Between the ends of a robot's main track, three pairs of free-running chain wheels support the lower run. Design the shaft that joins one pair through the track's beam. All distances are from the beam's middle plane and apply on both sides. A bearing of 15 mm bore and 5 mm width lies flush with the beam's face at 6 mm. The wheel's hub, also of 15 mm bore, starts there and ends at 17.9, with the chain at 16.5 and a hub keyway for a 5 mm key. An M4 set screw in the hub, at 11.3, bears on the key and holds the wheel on the shaft. The lugs that bridge both chains end at 21 mm, and nothing may stand out beyond them. Both wheels must keep their teeth in step, since the lugs tie the chains together. One wheel may take the robot's whole 320 N. Thirty shafts a year.

Bearings and wheels fix the 15 mm diameter, and strength doesn't come near to it. With 320 N on one wheel, 13 mm from the bearing's middle, the moment is 4.2 N m, which is 13 MPa in the full section, and 11 MPa where the keyway begins. C45 is ample; I plate it with nickel against rust and grind it for the bearings.

The shaft is plain from end to end, 41.8 mm long, so each end stands 3 mm out of its wheel and stays just inside the lugs. It has no shoulder, so it can be pressed in from either side, and the hubs bear on the inner rings to locate it.

Two closed keyways, 5 mm wide, 3 deep and 10 long, lie at 12.5 mm on either side of the middle, wholly under the hubs. Both are milled along the same line of the shaft, which keeps the two wheels' teeth in step.

The part in OpenSCAD (millimetres):

```openscad
// Middle axle.

$fn = 96;

KEY_W = 5;
KEYWAY_DEPTH = 3;  // DIN 6885: depth in the shaft
KEY_L = 10;
LEAD_IN = 0.4;
TOOTH_W = 2.8;
HUB_KEY_AT = 4;
AXLE_D = 15;
AXLE_PROUD = 3;
TRACK_GAUGE = 33;

AXLE_HALF = TRACK_GAUGE / 2 + TOOTH_W / 2 + AXLE_PROUD;
MIDDLE_KEYS = [for (side = [-1, 1]) side * (TRACK_GAUGE / 2 - HUB_KEY_AT)];

// Closed keyways on the +y side of a shaft along z.
module shaft_keyways(d, depth, width, length, stations) {
    for (z = stations)
        translate([0, d / 2 - depth, z])
            rotate([-90, 0, 0])
                make_key(width, length);
}

// A shaft along z, centred, with a lead-in at both ends.
module shaft(d, half) {
    r = d / 2;
    rotate_extrude()
        polygon([
            [0, -half],
            [r - LEAD_IN, -half],
            [r, -half + LEAD_IN],
            [r, half - LEAD_IN],
            [r - LEAD_IN, half],
            [0, half]
        ]);
}

module make_key(width, length) {
    linear_extrude(width)
        hull()
            for (side = [-1, 1])
                translate([0, side * (length - width) / 2])
                    circle(d = width);
}

difference() {
    shaft(AXLE_D, AXLE_HALF);
    shaft_keyways(AXLE_D, KEYWAY_DEPTH, KEY_W, KEY_L, MIDDLE_KEYS);
}
```
